- Permanent pivot pin for the clamping cam of a rope ascender. A climber hangs on it.
- It passes through 6 mm holes in two aluminium walls, each 4 mm thick, with outer faces 23 mm apart.
- Between the walls it runs through a steel sleeve of 6 mm bore, 14.8 mm long. The sleeve carries the cam and takes the bending.
- It must draw the walls, 15 mm apart when free, onto the sleeve and hold them there for life.
- Load: 6.1 kN across the pin, shared equally by both walls.
- It goes in from the front; the back can be reached by a tool.
- No more than 2 mm may stand out on either side, where ropes and clothing rub.
- Wet, salt and grit, no oil. 30,000 a year.

With the sleeve taking the bending, only shear is left. A 5.9 mm shank slips into the holes and carries 6,100 / (2 × 27.3) = 110 MPa.

It has to stay put for life, so I make it a rivet and not a screw. Cold heading in 304 stainless suits the number and resists salt. Starting from 6.5 mm wire, the first blow reduces the shank and hardens it to about 450 MPa, which is 260 MPa in shear; first samples must confirm that.

The head is 7.5 mm across and 1.6 mm high, with a rounded edge. The tail is hollow, 3.8 mm inside, and is annealed so that it rolls out to 8 mm without splitting. The rolled rim stands out 1.2 mm. The hollow ends just inside the back wall, so both shear planes cut solid metal.

As drawn, the rivet doesn't yet draw the walls in: it has 23 mm between head and rim, which fits the walls when free and leaves 0.2 mm of play at the sleeve. Once set it must have 4 + 14.8 + 4 = 22.8 mm there, so the riveting tool has to press the walls onto the sleeve and hold them while it rolls the rim.

The part in OpenSCAD (millimetres):

```openscad
// Axle.

$fn = 96;

SHEET = 4;
CHANNEL_W = 15;  // between the walls, when free
FRONT = 2 * SHEET + CHANNEL_W;
AXLE_D = 6;
PLAY = 0.1;

// Points of an arc about c, from angle a0 to angle a1.
function arc(c, r, a0, a1) =
    let (n = ceil($fn * abs(a1 - a0) / 360))
    [for (i = [0 : n]) let (a = a0 + (a1 - a0) * i / n) c + r * [cos(a), sin(a)]];

// A rivet as set: the head stands on z = 0, the rolled tail lies under the grip.
module rivet(head_d, head_h, d, grip, rim_d, rim_h, hollow_d) {
    head_r = 0.4 * head_h;
    rim_r = 0.6 * rim_h;
    tail = -grip - rim_h;
    rotate_extrude()
        polygon(concat(
            [[0, head_h]],
            arc([head_d / 2 - head_r, head_h - head_r], head_r, 90, 0),
            [
                [head_d / 2, 0],
                [d / 2, 0],
                [d / 2, -grip],
                [rim_d / 2, -grip]
            ],
            arc([rim_d / 2 - rim_r, tail + rim_r], rim_r, 0, -90),
            arc([hollow_d / 2 + rim_r, tail + rim_r], rim_r, -90, -180),
            [
                [hollow_d / 2, -grip],
                [0, hollow_d / 6 - grip]
            ]
        ));
}

rivet(head_d = 7.5, head_h = 1.6, d = AXLE_D - PLAY, grip = FRONT, rim_d = 8, rim_h = 1.2, hollow_d = 3.8);
```
